A robotic mower's nose rests on one trailing caster, and this part joins its wheel to its swivel stem. Measured from the swivel axis at ground level, the wheel's axle is 22 mm behind and 35 mm up; the wheel is 70 mm across and 28 wide, with a hub 34 long on an 8 mm pin. The stem is 8 mm steel with a 13 mm head below, and turns and slides in a bush whose lower face, 84 mm up, takes the thrust; everything must swing inside a radius of 61 mm. Bumps push the wheel up with as much as 100 N, in wet grass and grit, and 30,000 are made a year.

With 22 mm of trail, 100 N at the wheel puts 2.2 N m into the joint with the stem. That joint decides the shape: a 15 mm boss, 13 mm long, grips the stem above its head, and its top face runs against the bush. A cross rib ties the boss to the cheeks.

Glass-filled nylon is stiff and tough enough for cheeks 3 mm thick at the axle. There each hole sees about 50 / (8 × 3) = 2 MPa. The gap between the cheeks leaves the hub 0.7 mm of play, so grit doesn't jam it.

It is moulded with the parting at the crown. The stem's bore is cored from both ends and is narrowest halfway, and a side pin forms each axle hole. The cheeks end in a round 10 mm below the axle, 25 mm above the ground.

The model, in CadQuery:

```python
"""Fork."""

import math
import cadquery as cq

FINE_DRAFT, LEAST_DRAFT = 0.6, 0.52
TRAIL = 22
CASTER_R = 35
STEM_D = 8
FORK_TOP = 84
FORK_INSIDE = 17
STEM_HEAD_Z = 71


def post(d, root, tip, angle=FINE_DRAFT):
    """A boss or core pin that is d across at its tip."""
    length = abs(tip - root)
    root_radius = d / 2 + length * math.tan(math.radians(angle))
    return cq.Solid.makeCone(root_radius, d / 2, length, cq.Vector(0, 0, root), cq.Vector(0, 0, tip - root))


STEM_WAIST_Z = (STEM_HEAD_Z + FORK_TOP) / 2

crown, width = FORK_TOP - 1, 2 * FORK_INSIDE + 7.6

side = (
    cq.Workplane("XZ")
    .polyline([
        (-TRAIL - 11.5, FORK_TOP),
        (-TRAIL - 10, CASTER_R - 10),
        (-TRAIL + 7.5, CASTER_R - 10),
        (11, crown - 8),
        (11.2, FORK_TOP),
    ])
    .close()
    .extrude(30, both=True)
    .faces("<Z").edges("|Y").fillet(10)
)

inside = (
    cq.Workplane("XY", origin=(-TRAIL / 2, 0, CASTER_R - 15))
    .rect(80, 2 * FORK_INSIDE + 1)
    .extrude(crown - 3.6 - (CASTER_R - 15), taper=0.5)
)

rib = (
    cq.Workplane("XY", origin=(0, 0, crown - 1))
    .workplane(invert=True)
    .rect(2.6, 2 * (FORK_INSIDE + 1))
    .extrude(crown - 1 - (STEM_HEAD_Z + 1), taper=FINE_DRAFT)
)

axle = cq.Workplane("XZ").center(-TRAIL, CASTER_R).circle((STEM_D + 0.2) / 2).extrude(30, both=True)

fork = (
    cq.Workplane("XY", origin=(-TRAIL / 2 - 0.5, 0, crown))
    .workplane(invert=True)
    .rect(46, width)
    .extrude(crown - (CASTER_R - 12), taper=0.5)
    .intersect(side)
    .cut(inside)
    .union(post(15, crown - 1, STEM_HEAD_Z))
    .union(post(15, crown - 1, FORK_TOP))
    .union(rib)
    .cut(post(STEM_D - 0.1, STEM_HEAD_Z, STEM_WAIST_Z, LEAST_DRAFT))
    .cut(post(STEM_D - 0.1, FORK_TOP, STEM_WAIST_Z, LEAST_DRAFT))
    .cut(axle)
)

result = fork
```
